The foot of a panel gantry's ram has a triangular bracket on each side, made of two parallel steel gussets. Wood dust would gather between them and fall on the panels, so the sloping side must be closed.

- The gussets are 84 mm apart inside. Their sloping edges are 263 mm long, and fall 191 mm while running out 181 mm.
- At the top, the slope begins 4 mm in front of an upright plate.
- Two M6 cap screws go through that plate, 25 mm to each side of the middle and 12 mm below the slope's upper end. Their heads are 10 mm wide. They are fitted after the bracket is finished, and must stay within reach of a key.
- No set load; hoses may brush against it.
- The bracket is welded and powder coated.
- 120 a year.

This is a plain cover, so I keep it thin and flat: 3 mm S235, cut by laser to 83 x 263 mm. It drops between the gussets with its outer face along their edges and is welded there. At 84 mm it would be exactly as wide as the gap, and would jam wherever welding has drawn the gussets together. At 83 mm it leaves 0.5 mm on each side for the weld to fill. Three millimetres are easy to weld to the gussets without burning through.

The only real question is the two screws, which sit behind the lid's upper end. Two notches open that edge, 25 mm to each side of the middle. They are 12 mm wide, which gives a 10 mm head 1 mm on each side. They are 28 mm deep along the slope, which is 20 mm in height, so they end about 3 mm below the heads. Screw and key pass straight in.

The notches also let air out during welding and coating, so no vent is needed. But they face upward, and with the 4 mm slit between lid and upright plate they would let dust in where nobody can wipe it out. So once the screws are tight, a 100 mm strip of aluminium tape, 50 mm wide, is stuck over notches and slit. It holds on the upright plate's 10 mm top edge, on the gussets' edges and on 8 mm of lid below the notches. It peels off when a key has to go in, and a new strip follows. The notches' inner corners are rounded by 3 mm, and the lid is tumbled so that hoses don't meet a burr.

The part in CadQuery (millimetres):

```python
"""Wedge lid. Closes the slope between two gussets; the cheek's screws pass the notches in its upper edge, y = 0."""

import math
import cadquery as cq

RAM = 100
RAM_SLOT = 25
FOOT_CHEEK = (100, 195, 10)
RAM_GUSSET = (185, 8)
WEDGE_LID_T, WEDGE_TIP, WEDGE_NOTCH = 3, 4, (12, 28)
WEDGE_PLAY = 1  # both sides together, since welding draws the gussets in
SIDES = (-1, 1)

WEDGE_SLOPE = (RAM_GUSSET[0] - WEDGE_TIP, FOOT_CHEEK[1] - WEDGE_TIP)

long, (wide, deep) = math.hypot(*WEDGE_SLOPE), WEDGE_NOTCH
lid = cq.Workplane("XY").box(
    RAM - 2 * RAM_GUSSET[1] - WEDGE_PLAY, long, WEDGE_LID_T, centered=(True, False, False)
)
notches = (  # taped over once the screws are tight
    cq.Workplane("XY")
    .pushPoints([(s * RAM_SLOT, 0) for s in SIDES])
    .rect(wide, 2 * deep)
    .extrude(WEDGE_LID_T)
    .edges("|Z")
    .fillet(3)
)

result = lid.cut(notches)
```
